A rip fence slides through the front of a saw's base, and a thumb screw must clamp it there. Design the piece that carries the screw.

Take x back from the base's front face, y from the blade's seat toward the motor, z up from the sole. The fence's bar, 12.7 x 2 mm, runs along y in slots from x 8 to 21.5. It rests on a raised seat at z 3.5, which begins at about y 64; elsewhere the floor is at z 2. The base's front rim is 2 mm thick, with its top at z 9. The base is mild steel. The thumb screw is M5 x 10 and presses with about 300 N, at y 73 over the bar's middle.

A set screw in the tilting bracket also comes down at x 12, y 56, and needs a firm stop at z 11. Dust and knocks. 100,000 yearly.

The screw pushes the bar down and this piece up, so it spans the bar and is held on both sides. It is an angle of 2 mm DC01, stamped, welded and painted. Its leg stands on the floor behind the bar, 2 mm clear of the slots, and its top reaches forward on to the rim.

The top lies on the rim at z 9, so its upper face is at z 11. That is the height the set screw needs, and the 29 mm width, from y 51 to 80, takes in both screws.

300 N in the middle of a 23 mm span is 1.7 N m. With the 5 mm hole taken off, 24 x 2 mm of sheet carries it at about 110 MPa.

Two millimetres is short for an M5 thread, so a drawn collar lengthens it to 3.3 mm. The leg's lower edge steps up from z 2 to 3.5, to follow the raised seat.

The model, in CadQuery:

```python
"""Fence bridge. Here x runs forward, with the base's front face at x 110; y and z are as in the brief."""

import cadquery as cq

BASE_T = 2
RIM = 9
FENCE_SLOT = (88.5, 102, 3.5, 6)
BRIDGE_X, BRIDGE_Y, FENCE_SCREW = (84.5, 109), (51, 80), (sum(FENCE_SLOT[:2]) / 2, 73)
SHEET_T = 2
TIGHT_BEND, COLLAR_H = 1, 1.3

BRIDGE_TOP_Z = RIM + SHEET_T
BRIDGE_INNER_X = BRIDGE_X[0] + SHEET_T
BRIDGE_SECTION = [
    (BRIDGE_X[0], BASE_T),
    (BRIDGE_X[0], BRIDGE_TOP_Z),
    (BRIDGE_X[1], BRIDGE_TOP_Z),
    (BRIDGE_X[1], RIM),
    (BRIDGE_INNER_X, RIM),
    (BRIDGE_INNER_X, BASE_T),
]
BRIDGE_LEG = [
    (BRIDGE_Y[0], BRIDGE_TOP_Z),
    (BRIDGE_Y[0], BASE_T),
    (62, BASE_T),
    (64.5, FENCE_SLOT[2]),
    (BRIDGE_Y[1], FENCE_SLOT[2]),
    (BRIDGE_Y[1], BRIDGE_TOP_Z),
]


def tapped_collar(body, at, d, z):
    """A drawn and tapped collar that stands on a sheet whose underside is at z."""
    collar = (
        cq.Workplane("XY", origin=(*at, z + SHEET_T))
        .circle((d + SHEET_T) / 2)
        .extrude(COLLAR_H)
    )
    bore = cq.Workplane("XY", origin=(*at, z)).circle(d / 2).extrude(SHEET_T + COLLAR_H)
    return body.union(collar).cut(bore)


def make_fence_bridge():  # spans the fence's bar, from the base's floor and seat to its front rim
    # The bent sheet
    sheet = (
        cq.Workplane("XZ", origin=(0, BRIDGE_Y[1], 0))
        .polyline(BRIDGE_SECTION)
        .close()
        .extrude(BRIDGE_Y[1] - BRIDGE_Y[0])
        .edges("|Y and <X and >Z")
        .fillet(TIGHT_BEND + SHEET_T)
        .edges(cq.selectors.NearestToPointSelector((BRIDGE_INNER_X, sum(BRIDGE_Y) / 2, RIM)))
        .fillet(TIGHT_BEND)
        .edges("|Z and >X")
        .fillet(1)
    )

    # The stepped foot of the leg, with rounded corners
    leg = (
        cq.Workplane("YZ", origin=(BRIDGE_X[0], 0, 0))
        .polyline(BRIDGE_LEG)
        .close()
        .extrude(BRIDGE_X[1] - BRIDGE_X[0])
        .edges("|X and (not >Z)")
        .fillet(1)
    )

    return tapped_collar(sheet.intersect(leg), FENCE_SCREW, 5, RIM)


result = make_fence_bridge()
```
